The hood hangs under a drone's hub plate and carries one leg's retract gear. Coordinates: x outboard from the hub axis, y across the hood, z above the floor.

- Hub plate: underside at z = 366, outer edge at x = 147. M3 screws come down at x = 115 and 138, y = ±25, into clinch nuts with 4.2 shanks.
- Leg plates: outer faces 70 apart, held by M3 screws at (x, z) = (114, 353) and (132, 351). An 11.9 ring goes through each side at (97, 353).
- Crank studs: one M4 screw a side at (158.1, 351). With the aircraft standing, each stud takes 110 N, acting 11 mm inboard of the side's inner face.
- Servo posts hang by M3 screws at (x, y) = (123.3, 7) and (172.8, 7), put in from above. The hub plate has an 8 mm hole at (123.3, 7) that clears the first one's head.
- A detent plunger enters from above at (158.1, -23.8) in a clinch nut with an 8.7 shank.

1000 a year. Landings will be rough.

Everything here is fixed either to a horizontal face or to two parallel sides 70 mm apart, so a channel bent from one sheet does the job. 5052-H32 aluminium bends well, and laser cutting places most of the holes in the flat without a press tool.

The sheet is 2 mm thick with 2 mm inside bend radii, which makes the channel 74 mm wide outside. The web runs from x = 108 to 184. Its inner half lies flat against the hub plate, with the clinch nuts set in it so that screws can be driven from above.

The sides reach down to z = 329 around the studs. That leaves about 20 mm of metal below the M4 holes, where the stud's offset load bends the sheet. Toward the hub each side narrows to a rounded nose, 17 mm high, round the ring's 12 mm hole. The lower edge rises between the two. Lower corners are rounded to 3 mm, and the hood is anodised.

CAD program (CadQuery, mm):

```python
"""Retract hood."""

import math
import cadquery as cq

M3_CLEAR = 3.4
CLINCH_HOLE = 4.2
LOWER_Z = 366
LEG_L = 339
LEG_LEAN = 27.5
LEG_X = 86
BUFFER_D = 26
LINK_ON_LEG = (-9, -41)
CRANK = 24
LINK = 75
STRUT_ANGLE = 53
PAST_CENTRE = 5
CRANK_T = 2.5
HORN_GAP = 0.4
PLUNGER_NUT = (11, 4, 8.7)
LINK_SPAN = 50
HOOD_W, HOOD_T, HOOD_BEND, HOOD_WEB = 74, 2, 2, (108, 184)
HOOD_CHEEK = [(189, 355), (168, 329), (160, 329), (122, 344.5)]
HOOD_EYE, HOOD_EYE_D, HOOD_EYE_HOLE = (97, 353), 17, 12
HOOD_SCREWS = [(x, y) for x in (115, 138) for y in (-25, 25)]
CHEEK_SCREWS = [(114, 353), (132, 351)]
SERVO_MID = -10.1
SERVO_PITCH = (49.5, 10)
HORN_TOP = 16.6
SERVO_POST_SCREW = 12.5
SIDES = (-1, 1)


def polar(radius, angle):
    return radius * math.cos(math.radians(angle)), radius * math.sin(math.radians(angle))


LEG_Z = BUFFER_D / 2 + polar(LEG_L, LEG_LEAN)[0]
LEG = cq.Location((LEG_X, 0, LEG_Z), (0, 1, 0), -LEG_LEAN)
STRUT_FOOT = (LEG * cq.Location((LINK_ON_LEG[0], 0, LINK_ON_LEG[1]))).toTuple()[0]
STRUT = cq.Location(STRUT_FOOT, (0, 1, 0), -STRUT_ANGLE)
CRANK_AT_KNEE = STRUT * cq.Location((LINK, 0, 0), (0, 1, 0), PAST_CENTRE)
SERVO_AXIS = cq.Vector((CRANK_AT_KNEE * cq.Location((CRANK, 0, 0))).toTuple()[0])
CRANK_Y = (LINK_SPAN - CRANK_T) / 2
SERVO_Y = HORN_TOP + HORN_GAP + CRANK_T - LINK_SPAN / 2
PLUNGER_AT = (SERVO_AXIS.x, -CRANK_Y)
SERVO_HOLES = [(SERVO_MID + i * SERVO_PITCH[0] / 2, j * SERVO_PITCH[1] / 2) for i in SIDES for j in SIDES]
POST_SCREWS = [(SERVO_AXIS.x + x, SERVO_Y + SERVO_POST_SCREW) for x, _ in SERVO_HOLES[::2]]
HOOD_FOLD_Z = LOWER_Z - HOOD_T - HOOD_BEND


def hood_cheek():
    x, z = HOOD_EYE
    return (
        cq.Workplane("XZ", origin=(0, -HOOD_W / 2, 0))
        .polyline([
            (x, z + HOOD_EYE_D / 2),
            (HOOD_WEB[0], z + HOOD_EYE_D / 2),
            (HOOD_WEB[0], HOOD_FOLD_Z),
            (HOOD_WEB[1], HOOD_FOLD_Z),
            *HOOD_CHEEK,
            (x, z - HOOD_EYE_D / 2),
        ])
        .threePointArc((x - HOOD_EYE_D / 2, z), (x, z + HOOD_EYE_D / 2))
        .close()
        .extrude(-HOOD_T)
        .edges("|Y")
        .filter(lambda e: (round(e.Center().x, 1), round(e.Center().z, 1)) in HOOD_CHEEK)
        .fillet(3)
        .pushPoints([HOOD_EYE])
        .hole(HOOD_EYE_HOLE)
        .pushPoints(CHEEK_SCREWS)
        .hole(M3_CLEAR)
        .pushPoints([(SERVO_AXIS.x, SERVO_AXIS.z)])
        .hole(4.2)
    )


cheek = hood_cheek()
half_w = HOOD_W / 2
flat = half_w - HOOD_T - HOOD_BEND
hood = (
    cq.Workplane("YZ", origin=(HOOD_WEB[0], 0, 0))
    .moveTo(-half_w, HOOD_FOLD_Z)
    .radiusArc((-flat, LOWER_Z), HOOD_BEND + HOOD_T)
    .lineTo(flat, LOWER_Z)
    .radiusArc((half_w, HOOD_FOLD_Z), HOOD_BEND + HOOD_T)
    .lineTo(half_w - HOOD_T, HOOD_FOLD_Z)
    .radiusArc((flat, LOWER_Z - HOOD_T), -HOOD_BEND)
    .lineTo(-flat, LOWER_Z - HOOD_T)
    .radiusArc((-half_w + HOOD_T, HOOD_FOLD_Z), -HOOD_BEND)
    .close()
    .extrude(HOOD_WEB[1] - HOOD_WEB[0])
    .union(cheek)
    .union(cheek.mirror("XZ"))
)
for places, diameter in ((HOOD_SCREWS, CLINCH_HOLE), (POST_SCREWS, M3_CLEAR), ([PLUNGER_AT], PLUNGER_NUT[2])):
    hood = hood.cut(
        cq.Workplane("XY", origin=(0, 0, LOWER_Z)).pushPoints(places).circle(diameter / 2).extrude(-HOOD_T)
    )

result = hood
```
